- Job: the upright partition in a wire feeder's steel case. The wire drive bolts to its front, the motor hangs behind.
- Datum: underside of the case floor at its middle; x along the case, y toward the motor, z up.
- Case: floor's top at z 2, end walls at x ±95.5, a top strip's underside at z 193.5. All are steel and meet this part's edges. The floor meets the front wall in a small bend.
- Drive plate: 10 mm thick, its back at y 8; four M5 screws at (±56, 70) and (±29, 152), driven from the front.
- Motor: 1.4 kg, 6 N m peak, 20 mm boss at (0, 77). Its three M5 screws, at (±24, 65) and (0, 124), come through from the front.
- Four M6 axle ends stand 1 mm out of the drive plate's back, at (±24, 95) and (±11, 148).
- 300 a year.

Welded along all four edges, a flat sheet is stiff enough to carry motor and drive. It is 3 mm DC01, laser cut, 191 mm long and 191.5 mm high. Both lower corners are cut off by 3 mm, which at the front clears the floor's bend.

The drive plate's screws are driven from the front, with no spanner behind the sheet. All four therefore enter self-clinching M5 nuts, pressed into 6.4 mm holes before welding.

The motor's boss passes a 21 mm hole with clearance and centres in the drive plate, so the sheet's position after welding does not disturb the gear mesh. Its screws run through 5.5 mm holes and clamp drive plate, sheet and motor together. Four 8 mm holes take the tips of the axles; without them the drive plate would stand off the sheet.

CAD program (CadQuery, mm):

```python
"""Bulkhead."""

import cadquery as cq

CLEAR = {3: 3.4, 4: 4.5, 5: 5.5, 6: 6.6, 8: 9, 10: 11, 12: 13.5}
CLINCH = {3: (4.2, 6.3, 1.5), 4: (5.4, 7.9, 2), 5: (6.4, 8.7, 2)}  # self-clinching nuts: hole, body and height
FEEDER_L = 195
FEEDER_H = 198
CASE_T = 2
DOOR_T = 1.5
SPINE_T = 3
BULKHEAD_Y = 8
ROLL_X = 24
ROLL_Z = 95
FEED_DROP = 18
PIVOT = (11, 148)
AXLE_RELIEF = 8  # in the bulkhead, for the tips of their threads

CASE_TOP = FEEDER_H - DOOR_T
ROLL_AT = [(-ROLL_X, ROLL_Z), (ROLL_X, ROLL_Z)]
PIVOT_AT = [(-PIVOT[0], PIVOT[1]), PIVOT]
FEED_AXIS = (0, ROLL_Z - FEED_DROP)
FEED_SCREW_AT = [(-56, 70), (56, 70), (-29, 152), (29, 152)]
FEED_MOTOR_SCREW_AT = [(x, FEED_AXIS[1] + z) for x, z in [(-24, -12), (24, -12), (0, 47)]]

half, top = FEEDER_L / 2 - CASE_T, CASE_TOP - SPINE_T
plate = (
    cq.Workplane("XZ", origin=(0, BULKHEAD_Y, 0))
    .polyline([(3 - half, CASE_T), (half - 3, CASE_T), (half, CASE_T + 3), (half, top), (-half, top), (-half, CASE_T + 3)])
    .close()
    .extrude(-SPINE_T)
    .pushPoints(FEED_SCREW_AT)
    .hole(CLINCH[5][0])
    .pushPoints(FEED_MOTOR_SCREW_AT)
    .hole(CLEAR[5])
    .pushPoints([FEED_AXIS])
    .hole(21)
    .pushPoints(ROLL_AT + PIVOT_AT)
    .hole(AXLE_RELIEF)
)

result = plate
```
